- Carries two blades that shave ice pressed on its face, and throws the snow out sideways behind it.
- Datum (mm): the face that meets the ice; depths run back toward the motor.
- Motor shaft: 12 across, end at depth 9, with a flat 5 from the axis over 26 of length.
- Barrel round it: bore radius 54.5 at the face, widening 1° a side toward the motor.
- A fixed wall closes the chamber at depth 37.9. The side outlet lies between depths 3 and 35.
- Blades: 1.5 thick, edge 0.8 proud of the face, sloping back at 30°; two M4 screws each, 18 behind the edge, 22 and 34 from the axis. Inside radius 15 the blade is only 6.5 deep.
- 1,400 rpm; ice pressed on with 106 N; under 1.7 N·m from a motor that draws 250 W.
- Blades are changed with the disc off the shaft. Always wet. 30,000 a year.

Sloping blade beds, slots and vanes in one piece suit die casting. The alloy is EN AC-44300, which has at most 0.1% copper. The commoner A380 die-casts as well, but is wrong for a bare part that is always wet and touches food: it holds 3 to 4% copper, which makes it corrode, and EN 601 allows 0.6% in castings for food. The hub is then bored and the threads are tapped.

The disc is 106 mm across, about 1.6 mm clear of the bore, and 4 mm thick between its pads. The blades lie against beds on the back and are screwed from behind, so no screw head stands on the face to catch a cube. Ahead of each edge a 4 mm slot lets the shavings through. Over the hub it becomes a groove, whose rear wall stops the blade's inner end 0.6 mm behind its place if ice knocks it back.

Two vanes sweep the chamber along the whole outlet, ending 2.9 mm from the rear wall. They reach to radius 53.5 at the disc and 53 at their rear ends, and pass the bore 1.1 to 2.2 mm clear.

The 24 mm hub is bored from behind to depth 9, where the shaft's end takes the thrust. An M5 set screw on the flat carries the torque.

CAD program (FreeCAD, mm):

```python
"""Cutter disc, die-cast in EN AC-44300: low in copper, for wet food contact."""

import FreeCAD as App
import Part
from FreeCAD import Vector
from math import radians, tan

CORE_DRAFT = 1
CAST_DRAFT = 1.5
BLEND = 1.2
PROUD = 0.8
DISC_R, DISC_T, DISC_HUB_D, DISC_HUB_L, BED_R, VANE_R, VANE_T = 53, 4, 24, 36, 47, 53.5, 3
SHAFT_D = 12
SHAFT_END = 9
SET_SCREW_AT = 27.5
BLADE_T = 1.5
BLADE_W = 24
BLADE_NOSE = 6.5
BLADE_IN = 15.5
BLADE_ANGLE = 30
BLADE_HOLES = [(-22, 18), (-34, 18)]
MOUTH = 4
GROOVE = 5.5


def slope(angle):
    return tan(radians(angle))


BLADE_PLANE = App.Placement(
    Vector(0, 0, PROUD),
    App.Rotation(Vector(1, 0, 0), BLADE_ANGLE) * App.Rotation(Vector(0, 0, 1), 180),
)


def bed_point(back):
    """y, z on the disc of the bed that the blade is screwed against from behind, so far back from its edge."""
    p = BLADE_PLANE.multVec(Vector(0, back, BLADE_T))
    return p.y, p.z


def with_twin(body):
    return [body, body.rotated(Vector(0, 0, 0), Vector(0, 0, 1), 180)]


def polygon_face(points):
    return Part.Face(Part.makePolygon(points + points[:1]))


def along_blade(points, start, draft):
    """A section drawn along the blade, from start out through the rim, and its twin."""
    lean = DISC_HUB_L * slope(draft)
    length = polygon_face([
        Vector(start + lean, -DISC_R, -DISC_HUB_L),
        Vector(DISC_R + 10, -DISC_R, -DISC_HUB_L),
        Vector(DISC_R + 10, -DISC_R, DISC_HUB_L),
        Vector(start - lean, -DISC_R, DISC_HUB_L),
    ]).extrude(Vector(0, 2 * DISC_R, 0))
    prism = polygon_face([Vector(-2, y, z) for y, z in points]).extrude(Vector(DISC_R + 4, 0, 0))
    return with_twin(prism.common(length))


def disc_slots():
    """The shavings' way through the disc. Over the hub it is a groove, whose rear wall stops the blade's nose if it is knocked back."""
    rear = bed_point(BLADE_NOSE + 0.6)[0]
    return along_blade([(MOUTH + 0.3, 1), (rear - 0.2, 1), (rear + 0.3, -GROOVE), (MOUTH - 0.2, -GROOVE)], -0.6, 4)


def disc_beds():
    nose, heel = bed_point(BLADE_NOSE - 1), bed_point(BLADE_W + 4)
    return along_blade([nose, heel, (nose[0] + 1, heel[1])], BLADE_IN - 2, -3)


def rectangle(x, y, z, length, width):
    a, b = length / 2, width / 2
    return Part.makePolygon([
        Vector(x - a, y - b, z),
        Vector(x + a, y - b, z),
        Vector(x + a, y + b, z),
        Vector(x - a, y + b, z),
        Vector(x - a, y - b, z),
    ])


def under_disc(x, y, length, width, depth, draft):
    """A drafted block that hangs from the underside of the disc."""
    narrowing = 2 * depth * slope(draft)
    return Part.makeLoft([
        rectangle(x, y, -DISC_T, length, width),
        rectangle(x, y, -DISC_T - depth, length - narrowing, width - narrowing),
    ], True)


def disc_casting():
    toe, heel = bed_point(BLADE_NOSE + 2), bed_point(BLADE_W + 0.5)
    disc = polygon_face([
        Vector(0, 0, 0),
        Vector(DISC_R - DISC_T * slope(CAST_DRAFT), 0, 0),
        Vector(DISC_R, 0, -DISC_T),
        Vector(DISC_HUB_D / 2 - 0.8 * DISC_T / DISC_HUB_L, 0, -DISC_T),
        Vector(DISC_HUB_D / 2 - 0.8, 0, -DISC_HUB_L),
        Vector(0, 0, -DISC_HUB_L),
    ]).revolve(Vector(0, 0, 0), Vector(0, 0, 1), 360)
    hub_root = [
        e for e in disc.Edges
        if len(e.Vertexes) == 1
        and abs(e.Vertexes[0].Z + DISC_T) < 0.001
        and e.Vertexes[0].X < DISC_HUB_D / 2
    ]
    disc = disc.makeFillet(BLEND, hub_root)

    # vanes that sweep close past the bore and fling the snow down the chute
    disc = disc.fuse(under_disc(0, 0, VANE_T + 1, 2 * VANE_R, DISC_HUB_L - DISC_T - 1, CORE_DRAFT))
    # the corners between vanes and hub, which run on smoothly along the disc
    corners = [
        e for e in disc.Edges
        if e.CenterOfMass.z > 2 - DISC_HUB_L
        and abs(e.CenterOfMass.x) < VANE_T
        and DISC_HUB_D / 2 - 2 < abs(e.CenterOfMass.y) < DISC_HUB_D / 2 + BLEND
    ]
    disc = disc.makeFillet(BLEND / 2, corners)

    # pads for the blades
    width = toe[0] - heel[0] + 1.5
    depth = -DISC_T - heel[1]
    pad = under_disc(BLADE_IN - 1 + DISC_R / 2, toe[0] - width / 2, DISC_R, width, depth, 3)
    bed_round = Part.makeCone(
        BED_R, BED_R - depth * slope(3), depth, Vector(0, 0, -DISC_T), Vector(0, 0, -1)
    )
    for body in with_twin(pad.common(bed_round)):
        disc = disc.fuse(body)

    for room in disc_beds() + disc_slots():
        disc = disc.cut(room)
    return disc


disc = disc_casting()
blade_normal = BLADE_PLANE.Rotation.multVec(Vector(0, 0, 1))
for x, y in BLADE_HOLES:
    for hole in with_twin(Part.makeCylinder(2, 12, BLADE_PLANE.multVec(Vector(x, y, 0)), blade_normal)):
        disc = disc.cut(hole)
shaft = Part.makeCylinder(SHAFT_D / 2, DISC_HUB_L, Vector(0, 0, -SHAFT_END), Vector(0, 0, -1))
set_screw = Part.makeCylinder(2.5, DISC_HUB_D / 2, Vector(0, 0, -SET_SCREW_AT), Vector(1, 0, 0))

result = disc.cut(shaft).cut(set_screw).removeSplitter()
Part.show(result)
```
